Close a motor's rear end, hold its bearing and let cooling air through to the frame. Datum: motor axis and the frame's end face; rearward is plus.

- Frame: 156 mm square, bore 135, four M6 at ±52. Air grooves open beyond radius 71.5 on both sides, below and at the corners; the middle of the top is plain.
- Bearing: 52 mm, from −3.4 to 11.6, free to slide, with a wave washer 2.4 mm high behind it. Shaft 25 mm, ending at 18.
- Encoder: on a face at 20, two M3 at ±33 across. Its cable needs a 10 mm hole 37 above the axis. Its cover has a 118 mm flange, four M4 on 108 and a 93 × 2 O-ring.
- Air duct at 20: 156 square, 3 mm wall, M5 at (±40, ±52), 115 m³/h.

The air is dirty; bearing and encoder stay sealed. 400 yearly.

The shield has to keep dirty air outside and a clean room inside, so the two are ringed apart. Within the cover's 118 mm flange everything is sealed; air passes only beyond a radius of 63.

It is sand-cast in A356, which is light and easy to mill, then turned from both sides. The body is an octagon 160 across and 20 thick. Four recesses, 10 deep, collect air from the duct. Seven slots, 15 deep, come from the front and meet them with 5 mm of overlap. Four lie at the corners, round the frame screws, and three behind the sides and the bottom; the plain top gets none.

The bearing pocket ends at 14, which leaves the washer its 2.4 mm. A hub reaches 5 mm into the motor to support the bearing's full width. A spigot 4 long, with 0.05 of clearance, centres the shield in the frame. It goes in with a film of sealant, since the slots pass dirty air close outside this joint and the bearing lies open to the motor's inside.

The part in build123d (millimetres):

```python
"""Rear shield."""

import math
from build123d import *

SLIP = 0.05
LEAD = 0.8  # lead-in chamfer
DRAFT = 1
PITCH = {3: 0.5, 4: 0.7, 5: 0.8, 6: 1, 8: 1.25, 10: 1.5, 16: 1.5}
CLEAR = {3: 3.4, 4: 4.5, 5: 5.5, 6: 6.6, 8: 9}
DRILL_POINT = 140
ALU_STOCK = 2
OCTAGON, OCTAGON_CUT = 160, 28
CUP_D = 122
REAR_BEARING = (25, 52, 15)
REAR_POCKET = 14
FRAME = 156
FRAME_BORE = 135
FRAME_SPIGOT_L = 4
TIE_AT = 52
TIE_SINK_D = 11
TIE_SINK = 7
REAR_L, REAR_WEB, REAR_HUB_D, REAR_HUB_L, REAR_HOLE = 20, 12, 64, 5, 40
PLENUM_R, PLENUM_FLAT, PLENUM_END, PLENUM_DEPTH = 63, 58, 49, 10
OUTLET_R, OUTLET_RIM, OUTLET_DEPTH, OUTLET_WEB, OUTLET_CORNER, TIE_BOSS_R = 71, 3, 15, (24, 28), 2.8, 8.5  # the webs stand behind fins
DUCT_WALL = 3
DUCT_SCREW = (40, 52)
DUCT_THREAD = 12.5
ENCODER_ARM = 33
CABLE_HOLE = (37, 10)
HOOD_CIRCLE = 108
HOOD_THREAD = 8
HOOD_RING = (93, 2, 2.8, 1.5)  # O-ring bore and cord, groove's width and depth


def tan(degrees):
    return math.tan(math.radians(degrees))


def polar(radius, degrees):
    return radius * math.cos(math.radians(degrees)), radius * math.sin(math.radians(degrees))


def corners(x, y=None):
    return [(a * x, b * (y or x)) for a, b in ((1, 1), (-1, 1), (-1, -1), (1, -1))]


def turned(profile):
    """The solid of an outline of (radius, z) points, revolved about z."""
    with BuildPart() as part:
        with BuildSketch(Plane.XZ):
            Polygon(*profile, align=None)
        revolve(axis=Axis.Z)
    return part.part


def hollow(outside, inside):
    return turned(outside + inside[::-1])


def solid(outside):
    return turned([(0, outside[0][1]), *outside, (0, outside[-1][1])])


def drill_depth(d, thread):
    return thread + 2 * PITCH[d]


def tapped_hole(d, thread):
    """A blind tapped hole down from z = 0: the thread, and the core hole beyond it."""
    core, depth = (d - PITCH[d]) / 2, drill_depth(d, thread)
    return turned([(0, 1), (d / 2, 1), (d / 2, -thread), (core, -thread), (core, -depth), (0, -depth - core / tan(DRILL_POINT / 2))])


def octagon(across, cut):
    with BuildSketch() as sketch:
        Rectangle(across, across)
        chamfer(sketch.vertices(), cut)
    return sketch.sketch


def rear_shield_casting():
    stock = ALU_STOCK
    with BuildPart() as shield:
        extrude(Plane.XY.offset(REAR_L + stock) * octagon(OCTAGON + 0.4, OCTAGON_CUT), amount=-REAR_L - 2 * stock, taper=DRAFT)
        floor, spigot, hub = REAR_L - REAR_WEB, -FRAME_SPIGOT_L - stock, -REAR_HUB_L - stock
        add(solid([(FRAME_BORE / 2 + stock, spigot), (FRAME_BORE / 2 + stock + 0.5, 0)]))
        add(solid([(CUP_D / 2 + 1, spigot), (CUP_D / 2, floor - 3), (CUP_D / 2 - 3, floor)]), mode=Mode.SUBTRACT)
        add(solid([(REAR_HUB_D / 2 - 1, hub), (REAR_HUB_D / 2 - 0.3, floor)]))
        add(solid([(REAR_BEARING[1] / 2 - stock, hub), (REAR_BEARING[1] / 2 - stock - 0.7, REAR_POCKET - stock), (REAR_HOLE / 2 - stock + 0.5, REAR_POCKET - stock), (REAR_HOLE / 2 - stock, REAR_L + stock)]), mode=Mode.SUBTRACT)
    return shield.part


def rear_shield_profile():
    """What the lathe leaves of the rear shield, as (outside, inside)."""
    frame, bore, far = (FRAME_BORE - SLIP) / 2, REAR_BEARING[1] / 2, OCTAGON * 0.62
    outside = [(CUP_D / 2 - 10, -REAR_HUB_L), (CUP_D / 2 - 10, -FRAME_SPIGOT_L), (frame - LEAD, -FRAME_SPIGOT_L), (frame, LEAD - FRAME_SPIGOT_L), (frame, 0), (far, 0), (far, REAR_L)]
    return outside, [(bore + LEAD, -REAR_HUB_L), (bore, LEAD - REAR_HUB_L), (bore, REAR_POCKET), (REAR_HOLE / 2, REAR_POCKET), (REAR_HOLE / 2, REAR_L)]


def air_plenum():
    """The recess on +x in the shield's rear face, inside the duct's wall"""
    with BuildSketch() as plenum:
        with Locations((PLENUM_FLAT, 0)):
            Rectangle(FRAME / 2 - DUCT_WALL - PLENUM_FLAT, 2 * PLENUM_END, align=(Align.MIN, Align.CENTER))
        Circle(PLENUM_R, mode=Mode.SUBTRACT)
        fillet(plenum.vertices(), 5.5)
    return plenum.sketch


def side_outlet():
    """The slot on +x in the shield's front face, behind the frame's fine grooves"""
    with BuildSketch() as outlet:
        Rectangle(OCTAGON / 2 - OUTLET_RIM, 2 * OUTLET_WEB[0], align=(Align.MIN, Align.CENTER))
        Circle(OUTLET_R, mode=Mode.SUBTRACT)
        fillet(outlet.vertices(), OUTLET_CORNER)
    return outlet.sketch


def corner_outlet():
    """The channel round one frame screw, behind four wide grooves and the notch between them"""
    with BuildSketch() as outlet:
        add(octagon(OCTAGON - 2 * OUTLET_RIM, OCTAGON_CUT - OUTLET_RIM * (2 - math.sqrt(2))))
        with Locations((OUTLET_WEB[1], OUTLET_WEB[1])):
            Rectangle(OCTAGON, OCTAGON, align=Align.MIN, mode=Mode.INTERSECT)
        Circle(OUTLET_R, mode=Mode.SUBTRACT)
        with Locations((TIE_AT, TIE_AT)):
            Circle(TIE_BOSS_R, mode=Mode.SUBTRACT)
        fillet(outlet.vertices(), OUTLET_CORNER)
    return outlet.sketch


def hood_screws():
    return [polar(HOOD_CIRCLE / 2, 90 * k) for k in range(4)]


ring_d, _, width, depth = HOOD_RING
with BuildPart() as shield:
    add(rear_shield_casting())
    add(hollow(*rear_shield_profile()), mode=Mode.INTERSECT)
    with BuildSketch(Plane.XY.offset(REAR_L)):
        with PolarLocations(0, 4):
            add(air_plenum())
    extrude(amount=-PLENUM_DEPTH, mode=Mode.SUBTRACT)
    with BuildSketch():
        with PolarLocations(0, 4):
            add(corner_outlet())
        with PolarLocations(0, 3, 180, 270):  # none behind the frame's flat top
            add(side_outlet())
    extrude(amount=OUTLET_DEPTH, mode=Mode.SUBTRACT)
    with BuildSketch(Plane.XY.offset(REAR_L)):
        Circle(ring_d / 2 + width - 0.4)
        Circle(ring_d / 2 - 0.4, mode=Mode.SUBTRACT)
    extrude(amount=-depth, mode=Mode.SUBTRACT)
    with Locations((0, 0, REAR_L)):
        with Locations(*corners(TIE_AT)):
            CounterBoreHole(CLEAR[6] / 2, TIE_SINK_D / 2, TIE_SINK)
        with Locations(*corners(*DUCT_SCREW)):
            add(tapped_hole(5, DUCT_THREAD), mode=Mode.SUBTRACT)
        with Locations((0, CABLE_HOLE[0])):
            Hole(CABLE_HOLE[1] / 2)
        with Locations(*hood_screws()):
            add(tapped_hole(4, HOOD_THREAD), mode=Mode.SUBTRACT)
        with Locations((-ENCODER_ARM, 0), (ENCODER_ARM, 0)):
            add(tapped_hole(3, HOOD_THREAD + 0.5), mode=Mode.SUBTRACT)

result = shield.part
```
